A box lid, 210 x 300 mm, has a plywood panel, maple-faced and varnished in a cherry tint, inside a moulded frame. This is the frame's rear member, 300 mm long, and it carries the hinges. Datum: the lid's rear edge and underside, at mid-length.

- The panel's edge is 11.5 mm in. It is 6 mm thick, but only its top 3 mm reach the edge; the lower half starts 30.1 mm in. Its plies must not show.
- The panel's top is 10 mm up and should be flush with the frame beside it.
- The side members meet this one at 45 degrees.
- Two hinge leaves lie on the underside. Their screws, 2 x 10 mm through 2 mm of brass, enter 10 mm from the edge at x = ±72, ±85 and ±98, 7.5 mm from the pin.
- A push on the open lid puts 3.1 Nm on the hinges.
- No special tooling may be bought for the edge profile.
- 200 a year.

Solid maple takes a moulding and hides the panel's plies; painted black, it frames the varnished panel. The strip is 30 mm wide and 10 mm thick, with its grain lengthwise and its ends mitred.

A rebate 3 mm deep takes the panel's lap. It leaves a ledge 7 mm thick and 18.5 mm wide for glue, and a lip 3 mm wide that stands flush with the panel and covers its edge. The lip's outer corner has a 0.5 mm chamfer.

The hinge screws fall under this lip, where the wood is a full 10 mm thick. Each sees 3.1 Nm / (6 x 7.5 mm) = 69 N. Pilots 1.4 mm wide and 8 mm deep suit the 8 mm of screw beyond the leaf and leave 2 mm below the visible top, so no longer screw may be used. The hold is to be tested.

Outside the lip come a flat, a 5 mm cove, a 0.5 mm fillet and a 1.5 mm nose, all routed with stock cutters.

The model, in FreeCAD:

```python
"""Back moulding."""

from math import acos, cos, sin, sqrt
import FreeCAD as App
import Part
from FreeCAD import Vector

BODY_L = 290
NOSE_R, FILLET_H, COVE_R, MOULDING_H = 1.5, 0.5, 5, 7.5
LID_T, LID_OVERHANG, LID_STEP = 10, 5, 8.5
LIP_W, LIP_CHAMFER = 3, 0.5  # the lid's step is a solid lip of the moulding, tight round the panel and flush with it
FRAME_W = 30
LAP_T = 3
HINGE_PITCH = 170
HOLE_PITCH = 13
HOLE_AT = 7.5
PIN_OUT = 2.5  # the hinge pins stand behind the box's back wall, so the hinges' square stop heels and the lid's overhang swing clear
HINGE_PILOT_D = 1.4
LID_PILOT_DEPTH = 8
LID_L = BODY_L + 2 * LID_OVERHANG
PANEL_INSET = LID_STEP + LIP_W
COVE_Z = 2 * NOSE_R + FILLET_H
LEDGE_T = LID_T - LAP_T
HINGE_XS = [-HINGE_PITCH / 2, HINGE_PITCH / 2]
HOLE_XS = [x + i * HOLE_PITCH for x in HINGE_XS for i in (-1, 0, 1)]
WALL_PILOTS = [(x, HOLE_AT - PIN_OUT) for x in HOLE_XS]
LID_PILOTS = [(x, y + LID_OVERHANG) for x, y in WALL_PILOTS]


def lid_moulding(length):
    """Along x, the nose at y = 0, rebated for the panel and mitred at both ends."""
    cove_centre_z = COVE_Z + COVE_R
    cove_top = NOSE_R + sqrt(COVE_R**2 - (cove_centre_z - MOULDING_H) ** 2)
    half_angle = acos((cove_centre_z - MOULDING_H) / COVE_R) / 2
    cove_mid = (NOSE_R + COVE_R * sin(half_angle), cove_centre_z - COVE_R * cos(half_angle))
    overrun = 1  # the mitre cuts start this far in front of the nose
    x = -length / 2 - overrun
    nose = Part.Arc(Vector(x, NOSE_R, 0), Vector(x, 0, NOSE_R), Vector(x, NOSE_R, 2 * NOSE_R))
    fillet = Part.LineSegment(Vector(x, NOSE_R, 2 * NOSE_R), Vector(x, NOSE_R, COVE_Z))
    cove = Part.Arc(Vector(x, NOSE_R, COVE_Z), Vector(x, *cove_mid), Vector(x, cove_top, MOULDING_H))
    rest = Part.makePolygon([
        Vector(x, cove_top, MOULDING_H),
        Vector(x, LID_STEP, MOULDING_H),
        Vector(x, LID_STEP, LID_T - LIP_CHAMFER),
        Vector(x, LID_STEP + LIP_CHAMFER, LID_T),
        Vector(x, PANEL_INSET, LID_T),
        Vector(x, PANEL_INSET, LEDGE_T),
        Vector(x, FRAME_W, LEDGE_T),
        Vector(x, FRAME_W, 0),
        Vector(x, NOSE_R, 0),
    ])
    profile = Part.Wire([nose.toShape(), fillet.toShape(), cove.toShape()] + rest.Edges)
    moulding = Part.Face(profile).extrude(Vector(length + 2 * overrun, 0, 0))
    outline = Part.makePolygon([
        Vector(-length / 2 - overrun, -overrun, 0),
        Vector(length / 2 + overrun, -overrun, 0),
        Vector(length / 2 - FRAME_W, FRAME_W, 0),
        Vector(-length / 2 + FRAME_W, FRAME_W, 0),
        Vector(-length / 2 - overrun, -overrun, 0),
    ])
    mitre = Part.Face(outline).extrude(Vector(0, 0, LID_T))
    return moulding.common(mitre)


# Blind pilots for the hinge screws
pilots = [Part.makeCylinder(HINGE_PILOT_D / 2, LID_PILOT_DEPTH, Vector(x, y, 0)) for x, y in LID_PILOTS]

result = lid_moulding(LID_L).cut(Part.makeCompound(pilots))
Part.show(result)
```
